In our spring-closed brake a friction disc is squeezed to hold the shaft. This hub turns with the shaft and must drive the disc, yet let it slide 0.15 mm freely when the brake opens.

Datum: the front end of the flat on the shaft's seat, z rearward. The seat is 8.76 mm across, and the flat is 0.5 deep and 6 long. The disc is pressed phenolic. Its bore can be cut to suit you; it lies between z 0.75 and 6.55, inside a boss 17.6 mm across. At z 6.75 begins a steel plate with a 9.6 mm hole, which the hub must not touch.

Torque is 0.38 N m, either way. Play between hub and disc may be 0.5° each way. At assembly the hub, already on the shaft, is pushed rearward into the disc. 20,000 a year.

The soft side of this joint is the phenolic, so I spread the load over twelve teeth. They measure 13.8 mm over the tips and 11.8 at the roots. At about 6.4 mm radius 0.38 N m makes 59 N. The flanks overlap by 0.9 mm, of which the 0.25 mm roundings on hub and disc leave about 0.6 to bear. Over twelve flanks, 4 mm long and 0.6 high, that is about 2 MPa on the disc.

With 0.05 mm between flanks near the tips, the play is about 0.4° each way, and the disc still slides.

External teeth and a flatted 8.8 mm bore would need hobbing and broaching from bar. Sintered steel comes from the press with both. The wall under the teeth is 1.5 mm. The hub is bonded on its seat, and the flat carries the torque.

It is 6 mm long and so ends 0.75 mm before the steel plate. The rear ends of the teeth are chamfered by 0.5 mm, since they enter the disc first.

The part in build123d (millimetres):

```python
"""Brake hub. The teeth's rear ends are chamfered, behind a land for the punch."""

import math
from build123d import *

PUNCH_R = 0.25
HUB_L = 6
HUB_SEAT_D = 8.8
HUB_LEAD_IN = 0.5
SPLINE_TEETH = 12
SPLINE_ROOT_D = 11.8
SPLINE_TIP_D = 13.8
SPLINE_W = 1.3
SPLINE_FLANK = 15
FLAT_DEEP = 0.5


def tan(angle):
    return math.tan(math.radians(angle))


def polar(radius, angle):
    return radius * math.cos(math.radians(angle)), radius * math.sin(math.radians(angle))


def section(corners, plane=Plane.XZ):
    """A polygon of corners (x, y) and rounded corners (x, y, radius); on XZ, the half section of a round piece."""
    radii = {corner[:2]: corner[2] for corner in corners if corner[2:] and corner[2]}
    with BuildSketch(plane) as sketch:
        with BuildLine():
            Polyline(*[corner[:2] for corner in corners], close=True)
        make_face()
        for radius in sorted(set(radii.values())):
            fillet([v for v in sketch.vertices() if any(r == radius and math.dist((v.X, v.Y), spot) < 1e-5 for spot, r in radii.items())], radius)
    return sketch.sketch


def repeated(corners, angles):
    """The corners (x, y, radius) of one pitch, turned to each of the angles."""
    return [(*polar(math.hypot(x, y), math.degrees(math.atan2(y, x)) + a), r) for a in angles for x, y, r in corners]


def flatted_bore(d):
    with BuildSketch() as bore:
        Circle(d / 2)
        with Locations((d / 2 - FLAT_DEEP, 0)):
            Rectangle(1, d, align=(Align.MIN, Align.CENTER), mode=Mode.SUBTRACT)
    return bore.sketch


def spline_outline(play=0):
    """The hub's teeth, or with play the disc's bore."""
    root, tip = SPLINE_ROOT_D / 2 + play, SPLINE_TIP_D / 2 + play
    foot, top = ((SPLINE_W + play) / 2 + (SPLINE_TIP_D / 2 - r) * tan(SPLINE_FLANK) for r in (root, tip))
    return repeated([(root, -foot, PUNCH_R), (tip, -top, PUNCH_R), (tip, top, PUNCH_R), (root, foot, PUNCH_R)],
                    [(k + 0.5) * 360 / SPLINE_TEETH for k in range(SPLINE_TEETH)])


root, tip, land = SPLINE_ROOT_D / 2, SPLINE_TIP_D / 2, 0.2
with BuildPart() as hub:
    extrude(section(spline_outline(), Plane.XY), HUB_L, dir=(0, 0, 1))
    revolve(section([(root + land, HUB_L), (tip - land, HUB_L - HUB_LEAD_IN), (tip + 1, HUB_L - HUB_LEAD_IN), (tip + 1, HUB_L)]), Axis.Z, mode=Mode.SUBTRACT)
    extrude(flatted_bore(HUB_SEAT_D), HUB_L, mode=Mode.SUBTRACT)

result = hub.part
```
